A four-rotor camera drone needs propellers for its two rotors that turn clockwise, seen from above. Datum: the top face of the motor's bell, on its axis, heights upward, mm.
- Bell: a neck 8 across and 4 high, with two flats 6.4 apart, then an M6 stub up to 17.
- Nut: flange 14.6 across, needing at least 6 mm of thread. Under it goes an O-ring, 6 x 1.5, that should be squeezed by a fifth.
- Next rotor: 253 away, with the same disc; keep 30 between tips.
- Duty: about 2 N of lift at 5,200 rpm in a hover, 5.7 N at 8,500 rpm, and up to 0.12 N·m from the motor.
- Beginners clip grass and branches, and change propellers themselves.
- 60,000 a year.

PA6 bends where a brittle plastic would snap, and moulding gives every blade the same twist. The diameter is 210 mm, which leaves 43 mm between tips; a large disc makes the hover cheap.

Each of the two blades is 23 mm wide at mid span and narrows toward the tip. Its angle falls from about 18° at a radius of 55 mm to 14° at 92.5 mm, since the outer part moves faster. The edges are 0.7 mm thick.

The hub is 14.6 mm across, like the nut, and 9.5 high, which leaves 7.5 mm of stub for the thread. A pocket underneath fits the neck and its flats with 0.1 mm of play. At 0.12 N·m the flats' edges, 4.8 mm apart, carry 25 N each. A recess 1.2 mm deep in the top squeezes the 1.5 mm O-ring by a fifth once the nut is down.

The two anticlockwise motors have the same neck and flats, so this propeller fits them too, where it pushes down and tips the drone over at take-off. To tell a beginner so, it has "CW" on top beside the hub, in letters 5 mm high and raised by 0.3 mm, on both blades alike to keep the balance. The letters are of use only with their match at the motor: the upper shell's designer is asked for the same ones, 5 mm high and raised by 0.3 mm, on top of the arms of the two clockwise motors. The anticlockwise propellers and their arms stay plain.

The part in CadQuery (millimetres):

```python
"""Propeller CW."""

import math
import cadquery as cq

DRAFT = 1
NECK_D = 8
NECK_FLATS = 6.4
NECK_HEIGHT = 4
STUB_D = 6
BLADE_ROWS = [(5, 4.5, 6.8, -4.5, 2.4, 3.4), (17.5, 8, 9.2, -8, 2, 2.8), (30, 10.4, 10.2, -11, 2.3, 2.4), (42.5, 11, 10.3, -12, 2.7, 2.2), (55, 10.6, 10.3, -11.5, 3.3, 2),
              (67.5, 9.7, 10.4, -10.3, 4.4, 1.8), (80, 8.4, 10.5, -8.7, 5.8, 1.6), (92.5, 6.6, 10.7, -6.4, 7.5, 1.3), (105, 2.8, 10.8, -2.8, 9.6, 1)]
BLADE_EDGE, HUB_D, HUB_HEIGHT = 0.7, 14.6, 9.5
LOCK_RECESS = (9.6, 1.2)
# Letters CW on each blade: their rise, the C's middle with its outer and inner radius, and the W's outline
MARK_RISE, MARK_C = 0.3, (12.5, 2.5, 1.6)
MARK_W = [(16, 2.5), (17.25, -2.5), (18.25, -2.5), (19, 0.5), (19.75, -2.5), (20.75, -2.5), (22, 2.5), (21, 2.5), (20.25, -0.5), (19.5, 2.5), (18.5, 2.5), (17.75, -0.5), (17, 2.5)]


def post(d, z0, z1, draft=DRAFT / 2):
    """A drafted round core pin that is d across at its free end z1."""
    root = d / 2 + abs(z1 - z0) * math.tan(math.radians(draft))
    return cq.Workplane(obj=cq.Solid.makeCone(root, d / 2, abs(z1 - z0), cq.Vector(0, 0, z0), cq.Vector(0, 0, z1 - z0)))


def blade_section(r, lead_y, lead_z, trail_y, trail_z, thick, hand):
    """A flat-bottomed aerofoil with blunt edges."""
    at = lambda f, up: cq.Vector(r, hand * (lead_y + f * (trail_y - lead_y)), lead_z + f * (trail_z - lead_z) + up)
    edge, hump = BLADE_EDGE / 2, (thick - BLADE_EDGE) * 1.3
    return cq.Wire.assembleEdges([
        cq.Edge.makeBezier([at(0, edge), at(0.08, edge + hump * 1.1), at(0.5, edge + hump * 0.8), at(1, edge)]),
        cq.Edge.makeLine(at(1, edge), at(1, -edge)),
        cq.Edge.makeBezier([at(1, -edge), at(0.6, -edge), at(0.1, -edge - hump * 0.2), at(0, -edge)]),
        cq.Edge.makeLine(at(0, -edge), at(0, edge)),
    ])


def hub_pocket():
    """Takes the bell's neck and its flats"""
    height = NECK_HEIGHT + 0.3
    flats = cq.Workplane("XY").rect(NECK_D + 1, NECK_FLATS + 0.2).extrude(height, taper=DRAFT / 2)
    return cq.Workplane("XY").circle(NECK_D / 2 + 0.1).extrude(height, taper=DRAFT / 2).intersect(flats)


def hand_mark(blade):
    """The letters CW, which follow the top of a blade and stand up from it"""
    x, outer, inner = MARK_C
    height = HUB_HEIGHT + 2
    gap = cq.Workplane("XY").box(outer + 1, 2.4, height, centered=(False, True, False)).translate((x, 0, 0))
    letter_c = cq.Workplane("XY").moveTo(x, 0).circle(outer).circle(inner).extrude(height).cut(gap)
    letter_w = cq.Workplane("XY").polyline(MARK_W).close().extrude(height)
    return letter_c.union(letter_w).intersect(blade.translate((0, 0, MARK_RISE)))


hand = -1

blade = cq.Workplane(obj=cq.Solid.makeLoft([blade_section(*row, hand) for row in BLADE_ROWS]))
marked_blade = blade.union(hand_mark(blade))

result = (
    cq.Workplane("XZ")
    .polyline([(0, 0), (HUB_D / 2 - 0.1, 0), (HUB_D / 2, HUB_HEIGHT / 2), (HUB_D / 2 - 0.1, HUB_HEIGHT), (0, HUB_HEIGHT)])
    .close()
    .revolve(360, (0, 0, 0), (0, 1, 0))
    .union(marked_blade)
    .union(marked_blade.rotate((0, 0, 0), (0, 0, 1), 180))
    .cut(hub_pocket())
    .cut(post(STUB_D + 0.1, HUB_HEIGHT + 1, NECK_HEIGHT))
    .cut(post(LOCK_RECESS[0], HUB_HEIGHT + 1, HUB_HEIGHT - LOCK_RECESS[1]))
)
```
